Operators watch the glow in a plasma cleaner through a round glass, 80 x 10, in its aluminium door, and service must be able to free that glass from outside. Measured from the door's front face, an M100 x 1 thread runs 7 deep, a relief 100.5 across follows down to a floor 9 deep, and the glass stands on that floor, over an O-ring that must stay squeezed even when there is no vacuum; a PTFE ring, 80 outside, 64 inside and 1 thick, lies on the glass, so the stack ends 2 proud of the door. Design the part that holds it, 200 a year, leaving the 60 mm view open also to someone looking from the side, and staying within 200 across and 30 proud of the door.

A threaded ring holds the glass evenly all round and leaves no screw heads round the view. It is round but for one small hole, so it is turned from 6061-T6, then anodised.

Its flange seats on the door's face, which fixes the lip at 2 proud, just where the stack ends. At these sizes the squeeze on the glass therefore does not depend on how hard someone tightens. A glass 0.2 too thick keeps the flange 0.2 off the door and takes the whole pull of the thread: with a dry PTFE film there, 9 N m gives about 1 kN, or 0.5 MPa under the PTFE ring, which the glass bears easily, so tighten to 9 N m and no further. A glass 0.2 too thin still leaves the O-ring 0.52 of its 0.72 squeeze. The threaded spigot is 8.5 long and stops 0.5 above the floor, so that it cannot seat first. Its pocket of 80.6 centres the glass, and the PTFE ring lets the lip slip as it turns.

From the 60 opening a cone widens to 85 over 12 of depth, about 46° to each side, so the rim does not shade a slanting view. The lip is only 1 thick at its edge but nearly 11 at its root.

The rim is 135 across and 15 thick. A 6 mm hole in its side takes a pin spanner. It is drawn underneath, but where the two threads start decides where it stops; from straight in front it is out of sight anywhere.

The part in CadQuery (millimetres):

```python
"""Bezel. Screws into the door until it seats, and holds the window through a PTFE cushion, on which it slips as it turns."""

import cadquery as cq

BEZEL_D, BEZEL_T, BEZEL_EDGE, BEZEL_CONE, BEZEL_CONE_DEEP, VIEW_D = 135, 15, 3, 85, 12, 60
BEZEL_THREAD = 100
BEZEL_RELIEF = (0.8, 2)
WINDOW_SEAT = 9
BEZEL_SPIGOT = 8.5
WINDOW_T = 10
WINDOW_POCKET = 80.6
CUSHION_T = 1
BEZEL_PIN, BEZEL_PIN_Z = (6, 6), 6  # a hole in the rim's side, drawn underneath, for a pin spanner, which seats the bezel with 9 N m

GLASS_TOP = WINDOW_T - WINDOW_SEAT  # before the door's face

outer, view, thread, pocket = BEZEL_D / 2, VIEW_D / 2, BEZEL_THREAD / 2, WINDOW_POCKET / 2
lip, end = GLASS_TOP + CUSHION_T, -BEZEL_SPIGOT
under, relief = BEZEL_RELIEF
profile = [
    (view, lip), (pocket, lip), (pocket, end), (thread - under, end), (thread, end + under), (thread, -relief), (thread - under, -relief), (thread - under, 0),
    (outer, 0), (outer, BEZEL_T - BEZEL_EDGE), (outer - BEZEL_EDGE, BEZEL_T), (BEZEL_CONE / 2, BEZEL_T), (view, BEZEL_T - BEZEL_CONE_DEEP),
]
bezel = (
    cq.Workplane("XZ")
    .polyline(profile)
    .close()
    .revolve(360, (0, 0, 0), (0, 1, 0))
    .copyWorkplane(cq.Workplane("XZ", origin=(0, -outer, BEZEL_PIN_Z)))
    .circle(BEZEL_PIN[0] / 2)
    .cutBlind(-BEZEL_PIN[1])
)

result = bezel
```
